Under a floor scrubber's chassis, two posts hold the front ends of the links that tow the brush deck. One design should serve left and right: 3,000 a year.

Measured from the floor below the drive axle (y rearward, z up), each post carries two pivots at y −357, z 134 and z 174. Each pivot is a shoulder screw, 10 mm in diameter, with an M8 thread 13 mm long and a nut behind. Its shoulder seats on the post's outer face, 192 mm from the centreline, and the link runs 5 mm outside that face.

Above is the 5 mm chassis plate, underside at z 205. Ahead is an upright steel wall, rear face at y −376. Both can be slotted or welded to.

Worst case: the deck snags and the wheels stall. The lower link then pulls rearward with 2,110 N and the upper one pushes forward with 1,470 N. The place is wet.

Both neighbours are steel and meet at a right angle, so a flat plate welded along two edges does the job. It is 5 mm S235, laser-cut, with the two 8 mm pivot holes drilled in a jig. Being flat, it fits either side without a mirrored version.

The plate reaches down to z 119 and widens from 35 mm at the foot to 59 mm at the chassis plate, as the bending grows. In the sheet's own plane, the weakest level runs through the upper hole: 2,110 N × 40 mm = 84 N m on a 50 by 5 mm section, less the 8 mm hole, gives about 44 MPa.

The links pull 7.5 mm outside the sheet's middle, which would twist a plate held only at its top. The weld along the front edge, 19 mm ahead of the pivots, holds it. Between the lower pivot and this weld the sheet works hardest: 2,110 N × 7.5 mm = 16 N m bends a strip some 35 mm high and 5 mm thick to about 110 MPa, and the pull itself adds 12 MPa. S235 yields at 235 MPa.

A tab 16 mm wide and 4 mm high enters the chassis plate and locates the post. It ends 1 mm below the plate's top. Powder coating follows the welding, with silicone plugs in the pivot holes: 0.08 mm of powder all round would narrow them to 7.84 mm, and an M8 thread measures up to 7.97 mm. Wider holes would need no plugs, but would cut into the shoulder's seat, which is only 1 mm wide all round. The shoulder and the nut cover the bare bores.

CAD program (CadQuery, mm):

```python
"""Link post."""

import cadquery as cq

PLATE_T = 5
FLOOR_Z = 210  # top of the main plate
UNDER_Z = FLOOR_Z - PLATE_T
TAB_L = 16
TAB_H = 4
POST_TAB = -346
NOSE_WALL_Y = -376
LINK_Y = -357
LINK_ZS = (134, 174)

post = (
    cq.Workplane("YZ")
    .polyline([(NOSE_WALL_Y, UNDER_Z), (NOSE_WALL_Y, 119), (LINK_Y + 16, 119), (LINK_Y + 40, UNDER_Z)])
    .close()
    .extrude(PLATE_T)
    .edges("|X")
    .fillet(3)
)

tab = (
    cq.Workplane("YZ")
    .center(POST_TAB, UNDER_Z + TAB_H / 2)
    .rect(TAB_L, TAB_H)
    .extrude(PLATE_T)
)
post = post.union(tab)

holes = (
    cq.Workplane("YZ")
    .pushPoints([(LINK_Y, z) for z in LINK_ZS])
    .circle(8 / 2)
    .extrude(PLATE_T)
)
post = post.cut(holes)  # plugged for powder coating

result = post
```
